- Pivot pin for an arm at the nose of an underwater vehicle. The arm swings through 115° to steer a recovery line.
- Datum z = 0: the underside of the nose block.
- In the block: a plain bush of 18 mm bore from z 0 to 26, with a 26 mm flange on top, in a 30 mm well.
- Under the block: a loose washer 0.8 mm thick, 18.4 mm bore. Then a 14 mm gear and a 32 mm arm, stacked from z −1 to −47. The gear's bore is a hexagon 14.1 mm across flats. The arm's is a rounded triangle, its sides 7.05 mm from the axis.
- An M8 screw with a thick washer closes the stack from below.
- The pin carries up to 40 Nm from gear to arm.
- Sea water all round; ten a year.

The pin needs a round bearing, a hexagonal drive and no rust, so it is turned from 316 stainless, given its hexagon and passivated.

A head of 24 × 5 mm rests on the bush's flange. The 17.94 mm shank runs in the bush and ends in a shoulder at z −1, where the gear seats. From head to shoulder is 27 mm, against 26.8 mm of bush and washer, which leaves 0.2 mm of end play.

The hexagon is 14 mm across flats. Between gear and arm it is solid, and 40 Nm twists it to about 40,000 ÷ (0.188 × 14³) = 78 MPa. It is 45.5 mm long, 0.5 mm shorter than the stack, so the screw clamps gear and arm against the shoulder and not against the pin's own end. The M8 thread is 16 mm deep.

The model, in build123d:

```python
"""Arm pivot."""

import math
from collections import namedtuple
from build123d import *

BUSH_L = 26
HEX = 14
HEX_PLAY = 0.1
GUIDE_Z = -47
THREADS = {3: (0.5, 2.5, 3.4), 4: (0.7, 3.3, 4.5), 5: (0.8, 4.2, 5.5), 6: (1, 5, 6.6), 8: (1.25, 6.8, 9), 10: (1.5, 8.5, 11), 12: (1.75, 10.2, 13.5), 16: (2, 14, 17.5), 24: (3, 21, 26)}
Z = Vector(0, 0, 1)


def sin(a):
    return math.sin(math.radians(a))


def cos(a):
    return math.cos(math.radians(a))


def tan(a):
    return math.tan(math.radians(a))


def polar(r, a, z=0):
    return Vector(r * cos(a), r * sin(a), z)


def frame(at, z, x=None):
    return Plane(origin=at, x_dir=x, z_dir=z).location


def outline(corners):
    """A face through corners (u, v), (u, v, radius) or (u, v, -chamfer)."""
    points, edges, ends = [Vector(*c[:2]) for c in corners], [], []
    for k, (c, p) in enumerate(zip(corners, points)):
        size = c[2] if len(c) > 2 else 0
        back, on = (points[k - 1] - p).normalized(), (points[(k + 1) % len(points)] - p).normalized()
        half = back.get_angle(on) / 2
        reach = size / tan(half) if size > 0 else -size
        a, b = p + back * reach, p + on * reach
        bend = [Edge.make_three_point_arc(a, p + (back + on).normalized() * size * (1 / sin(half) - 1), b)] if size > 0 else [Edge.make_line(a, b)] if size else []
        ends.append((a, b, bend))
    for (_, b, bend), (a, _, _) in zip(ends, ends[1:] + ends[:1]):
        edges += bend + ([Edge.make_line(b, a)] if (a - b).length > 1e-4 else [])
    face = Face(Wire(edges))
    return face if face.normal_at().Z > 0 else -face


def turned(corners):
    """The half section (radius, z) of a turned piece, ready to revolve about z."""
    return Plane.XZ * outline(corners)


Drill = namedtuple("Drill", "at along d depth tap tap_depth sink ream pitch", defaults=(0, 0, 0, 0, 0))


def tapped(at, along, m, depth, pitch=0):
    return Drill(Vector(at), Vector(along), m - pitch if pitch else THREADS[m][1], depth + 3 * (pitch or THREADS[m][0]), m, depth, pitch=pitch)


def drill(holes):
    """Cuts these holes, with their drill points and countersinks, into the piece that is being built."""
    bores, sinks = [], []
    for h in holes:
        r, mouth = (h.ream or h.d) / 2, frame(h.at - h.along, h.along)
        thread = [(h.tap / 2, 0), (h.tap / 2, h.tap_depth + 1), (r, h.tap_depth + 1)] if h.tap else [(r, 0)]
        bores.append(mouth * Solid.revolve(turned([(0, 0), *thread, (r, h.depth + 1), (0, h.depth + 1 + r / tan(59))]), 360, Axis.Z))
        sinks += [mouth * Solid.make_cone(h.sink / 2 + 1, 1, h.sink / 2).transform_geometry(Matrix())] if h.sink else []
    for tools in filter(None, (bores, sinks)):
        add(tools, mode=Mode.SUBTRACT, clean=False)


def hexagon(turn=0, play=HEX_PLAY):
    return Face(Wire.make_polygon([polar((HEX + play) / 2 / cos(30), turn + a) for a in range(0, 360, 60)]))


PIVOT_SCREW = tapped(Z * (GUIDE_Z + 0.5), Z, 8, 16)

with BuildPart() as pin:
    revolve(turned([(0, BUSH_L + 5), (12, BUSH_L + 5, -0.5), (12, BUSH_L), (8.97, BUSH_L), (8.97, -1), (0, -1)]))
    extrude(Pos(0, 0, -1) * hexagon(play=0), amount=GUIDE_Z + 1.5)
    drill([PIVOT_SCREW])

result = pin.part
```
